A biosafety cabinet's gas-tight liner needs its trough, back and roof, 400 a year, between side walls 1,232 mm apart; it must hold 500 Pa and resist spills, ethanol and decontamination gas. From the cabinet's back, underside and middle, an armrest stands in the trough up to 744 mm forward, at the foot of a front that leans back 10° from 735 mm forward at the underside, tray supports stand at the middle and 500 mm each side, and the floor needs a drain with a 22 mm pilot. The roof's underside, at 1,488.5 mm, ends at a front frame 460 mm forward and seats a 610 x 381 mm exhaust filter with a 20 mm rim, centred 158 left and 215 forward, which four M8 rods at ±320 and ±180 mm from its centre pull up with 400 N each through 8 mm bars welded on the roof; a hood with a 540 x 372 mm foot, centred over the filter, is welded round the exhaust opening; clean air enters the roof right of a partition at 200 mm and ahead of a baffle at 130 mm, under a 212 x 392 mm intake box centred 290 right and 222 forward.

Every seam in this liner is a possible leak, so trough, back and roof are one sheet with three bends. The blank is about 2.7 m by 1,232 mm and fits a 3,000 x 1,500 sheet. It is 1.5 mm 304, which stands ethanol and welds gas-tight, and it is passivated after welding.

The trough's front lip leans 10° with the cabinet's front and stands about 40 mm above the floor inside. Both floor bends have a 3 mm inside radius, which a cloth can reach; the roof bend has 1.5.

The exhaust opening is 524 x 341 mm. Its 341 matches the filter's clear width, so the roof backs the whole gasket. Four 9 mm holes beside it pass the rods. The 184 x 276 mm air inlet keeps 4.5 mm clear of the partition and 6 mm clear of the baffle, so it opens only into the clean side.

The drain hole is 250 mm right of the middle and 400 mm forward. That is midway between two tray supports, so the hole clears both. It is not sure to be the floor's lowest place: the supports stand on the floor and do not hold it up, so under a loaded tray it can sag most at the middle one. Liquid that stays there after draining must be wiped up with the tray out.

CAD program (build123d, mm):

```python
"""Liner shell. Trough, back and roof in one sheet."""

from itertools import pairwise
from math import cos, radians, sin
from build123d import *

UP = Vector(0, 0, 1)
CUT = Mode.SUBTRACT
INSIDE = 1232
FRONT_Y = -735
SLOPE = 10
T = 1.5
WALL = INSIDE / 2
INSET = 2 * T
FLOOR, ROOF = 5, 1490
LIP_N = -22
LIP_TOP = 46
BAFFLE_Y = -130
BOX_X = 200
FRAME_N = 11
DRAIN_X = 250
DRAIN_Y = -400
PILOT = 22
EXHAUST_X, EXHAUST_Y = -158, -215
HOOD, HOOD_FLARE = (276, 276, 172), (132, 48)
EXHAUST_FILTER = (610, 381, 292)
FILTER_RIM = 20
CLAMP_X = 320
CLAMP_Y = 180
INTAKE_X = 290
INTAKE_Y = -222
INTAKE = (212, 392, 30)
SIN, COS = sin(radians(SLOPE)), cos(radians(SLOPE))


def lean(n, s):
    """The cabinet's y and z of a place on the leaning front."""
    return FRONT_Y + s * SIN + n * COS, s * COS - n * SIN


def front(z, n):
    """Where a plane n behind the front reaches the height z."""
    return lean(n, (z + n * SIN) / COS)


def around(middle, size):
    return middle - size / 2, middle + size / 2


EXHAUST = Pos(EXHAUST_X, EXHAUST_Y, 0)
CLAMPS = [Pos(x, y, 0) for x in (-CLAMP_X, CLAMP_X) for y in (-CLAMP_Y, CLAMP_Y)]


def holes(places, d, depth=5, frame=Pos()):
    with Locations([frame * place for place in places]):
        Hole(d / 2, depth)


def window(u, v, radius=3, mode=CUT):
    """A rounded rectangle between two limits each way, in a sketch."""
    with Locations((sum(u) / 2, sum(v) / 2)):
        RectangleRounded(max(u) - min(u), max(v) - min(v), radius, mode=mode)


def band(points, t, radii=None):
    """The section of a bent sheet: the points follow one face, with the metal on their left; radii are inside."""
    near = [Vector(p) for p in points]
    lefts = [UP.cross(b - a).normalized() for a, b in pairwise(near)]
    far = [p + (u + v) * (t / (1 + u.dot(v))) for p, u, v in zip(near, lefts[:1] + lefts, lefts + lefts[-1:])]
    bends = list(zip(radii or [t] * len(near), (u.cross(v).Z > 0 for u, v in pairwise(lefts))))
    with BuildSketch() as section:
        with BuildLine():
            FilletPolyline(near, radius=[r + t * left for r, left in bends])
            FilletPolyline(far, radius=[r + t * (not left) for r, left in bends])
            Line(near[0], far[0])
            Line(near[-1], far[-1])
        make_face()
    return section.sketch


def folded(points, t, half, radii=None):
    """A sheet bent to a section in y and z, reaching half to each side."""
    with BuildPart() as sheet:
        with BuildSketch(Plane.YZ):
            add(band(points, t, radii))
        extrude(amount=half, both=True)
    return sheet.part


with BuildPart() as shell:
    add(folded([front(LIP_TOP, LIP_N), front(FLOOR, LIP_N), (-INSET, FLOOR), (-INSET, ROOF), front(ROOF, FRAME_N + T)], T, WALL,
               [2 * T, 2 * T, T]))
    with BuildSketch(Plane.XY.offset(ROOF)):
        window(around(EXHAUST_X, HOOD[0] + 2 * HOOD_FLARE[0] - 16), around(EXHAUST_Y, EXHAUST_FILTER[1] - 2 * FILTER_RIM), mode=Mode.ADD)
        window((BOX_X + 6, INTAKE_X + INTAKE[0] / 2 - 6), (INTAKE_Y - INTAKE[1] / 2 + 6, BAFFLE_Y - 6), mode=Mode.ADD)
    extrude(amount=-T, mode=CUT)
    holes(CLAMPS, 9, frame=EXHAUST * Pos(0, 0, ROOF))
    holes([Pos(DRAIN_X, DRAIN_Y, FLOOR)], PILOT + 0.1)

result = shell.part
```
